Seventeen of these sheets, bonded together, make the iron core of a quadcopter motor. The magnets turn round the outside.
- The core slides over a tube 11.0 mm in diameter, and all sheets together may take 6.2 mm of its length.
- The magnets' inner faces run on a 22.4 mm circle. The gap should be 0.2 mm.
- It carries twelve coils of seven turns. The wire is 0.6 mm over its enamel and goes in from outside, over 0.15 mm of insulation.
- The stacking mandrel has a key for a 1 mm round notch in the bore, to line the sheets up.
- The field alternates at up to 3,500 Hz.
- 136,000 sheets a year.

At 136,000 a year this is stamping work, and at 3,500 Hz the sheet must be thin electrical steel. Seventeen sheets of 0.35 mm M270-35A make 5.95 mm, within the length allowed.

The outside is 22 mm for the 0.2 mm gap, and the bore is 11.04 mm, so the core slides on with room for adhesive. The twelve teeth are 1.8 mm wide. Each tooth's flux splits in two behind it, which asks for 0.9 mm of yoke; I leave about 1.3 mm.

That leaves slots of about 9.5 mm² each inside the mouth. Two coil sides put 14 wires in a slot, 14 x 0.28 = 4 mm², so there is room for the insulation and for laying the wire. The slot mouth is 1.4 mm wide, enough for one wire at a time, and the tooth tips spread beside it to face the magnets. The keying notch lies under a tooth, where it doesn't narrow the yoke between teeth.

The model, in CadQuery:

```python
"""Stator lamination."""

from math import cos, radians, sin
import cadquery as cq

STATOR_D = 22
STATOR_BORE = 11.04
YOKE_D = 13.6
KEY_D = 1  # a notch in the bore, under a tooth, clocks the sheets on the keyed stacking mandrel
LAMINATION_T = 0.35
TEETH, TOOTH_W, SHOE_R, SLOT_MOUTH = 12, 1.8, 10.2, 1.4


def polar(r, angle):
    return r * cos(radians(angle)), r * sin(radians(angle))


def stator_slot():
    """The winding slot on the x axis, out to beyond the stator."""
    pitch = 180 / TEETH
    dx, dy = polar(TOOTH_W / 2, pitch - 90)
    flank = [(x + dx, y + dy) for x, y in (polar(YOKE_D / 2, pitch), polar(SHOE_R, pitch))]
    half = flank + [(SHOE_R + 0.2, SLOT_MOUTH / 2), (STATOR_D / 2 + 0.5, SLOT_MOUTH / 2)]
    return (
        cq.Workplane("XY")
        .polyline([(x, -y) for x, y in half] + half[::-1])
        .close()
        .extrude(LAMINATION_T)
        .edges("|Z")
        .filter(lambda e: e.Center().x < SHOE_R)
        .fillet(0.3)
    )


KEY_AT = polar(STATOR_BORE / 2, 180 / TEETH)


def make_stator_lamination():
    slot = stator_slot().val()
    return (
        cq.Workplane("XY")
        .circle(STATOR_D / 2)
        .circle(STATOR_BORE / 2)
        .extrude(LAMINATION_T)
        .pushPoints([KEY_AT])
        .circle(KEY_D / 2)
        .cutBlind(LAMINATION_T)
        .polarArray(0, 0, 360, TEETH)
        .eachpoint(lambda loc: slot.moved(loc), combine="cut")
    )


result = make_stator_lamination()
```
